A square aluminium tube carries water at up to 6 bar along a robot's hose boom. This part closes its outer end and takes the hose coupling.

The tube is 25 mm square outside and 21 mm inside, and will be welded to the part all round. Take the tube's end face as the datum, with y outward along its centreline. The coupling is a standard G3/8 male plug on that centreline, with 8 mm of thread and a 20 mm hexagon that seats on a flat face. It reaches 28 mm beyond that face, and the hose can pull on it with 100 N across the boom.

Nothing may stand out beyond the tube's outline, since the boom swings over other parts. Water must pass without a bore narrower than 8 mm. We need 200 a year.

Milled from square 6061-T6 bar, the part matches the tube's 25 mm outline and can be welded to it.

The G3/8 thread is 11 mm deep for the coupling's 8. It leaves (25 - 16.66) / 2 = 4.2 mm of wall at the flats. The tapping drill goes 15 mm deep and its point ends at 19.6 mm, so I make the head 20 mm long: the wide hole then stays out of the spigot. A 9 mm passage runs on through the full 30 mm.

The spigot is 20.8 mm square and 10 mm long. With 0.1 mm of space on each side it centres the part in the tube while the seam is welded. The hose's pull makes only 100 × (20 + 28) = 4,800 N mm at that seam, so the thread sets the size, not the load.

The part in FreeCAD (millimetres):

```python
"""Boom end."""

import math
import FreeCAD as App
import Part
from FreeCAD import Vector

G38 = (16.66, 1.337)
DRILL_POINT = 118
BOOM_W = 25
END_L = 20
SPIGOT_W = 20.8
SPIGOT_L = 10
PASSAGE_D = 9
BOOM_TAP, BOOM_DRILL = 11, 15  # depths of the hose port's thread and of its tapping drill, from the outer end face
DOWN = Vector(0, 0, -1)


def core_d(d, pitch):
    """The tap drill."""
    return round(round((d - pitch) / 0.05 + 0.01) * 0.05, 2)


def point_l(d):
    return d / 2 / math.tan(math.radians(DRILL_POINT / 2))


def drilled(d, depth, thread=0, thread_depth=0):
    """A blind hole down from z = 0 with the drill's point, tapped at its mouth if a thread is given."""
    hole = Part.makeCylinder(d / 2, depth, Vector(0, 0, 0), DOWN)
    hole = hole.fuse(Part.makeCone(d / 2, 0, point_l(d), Vector(0, 0, -depth), DOWN))
    if thread:
        hole = hole.fuse(Part.makeCylinder(thread / 2, thread_depth, Vector(0, 0, 0), DOWN))
    return hole.removeSplitter()


def tapped(d, thread_depth, depth, pitch):
    return drilled(core_d(d, pitch), depth, d, thread_depth)


def at(x, y, z, way=Vector(0, 0, 1)):
    """A place whose z points along way."""
    return App.Placement(Vector(x, y, z), App.Rotation(Vector(0, 0, 1), way))


Y = Vector(0, 1, 0)

end = Part.makeBox(BOOM_W, END_L, BOOM_W, Vector(-BOOM_W / 2, 0, -BOOM_W / 2))
spigot = Part.makeBox(SPIGOT_W, SPIGOT_L, SPIGOT_W, Vector(-SPIGOT_W / 2, -SPIGOT_L, -SPIGOT_W / 2))
end = end.fuse(spigot).removeSplitter()

port = tapped(G38[0], BOOM_TAP, BOOM_DRILL, G38[1])
passage = Part.makeCylinder(PASSAGE_D / 2, END_L + SPIGOT_L, Vector(0, 0, 0), DOWN)
for tool in (port, passage):
    end = end.cut(tool.transformed(at(0, END_L, 0, Y).toMatrix()))

result = end.removeSplitter()
Part.show(result)
```
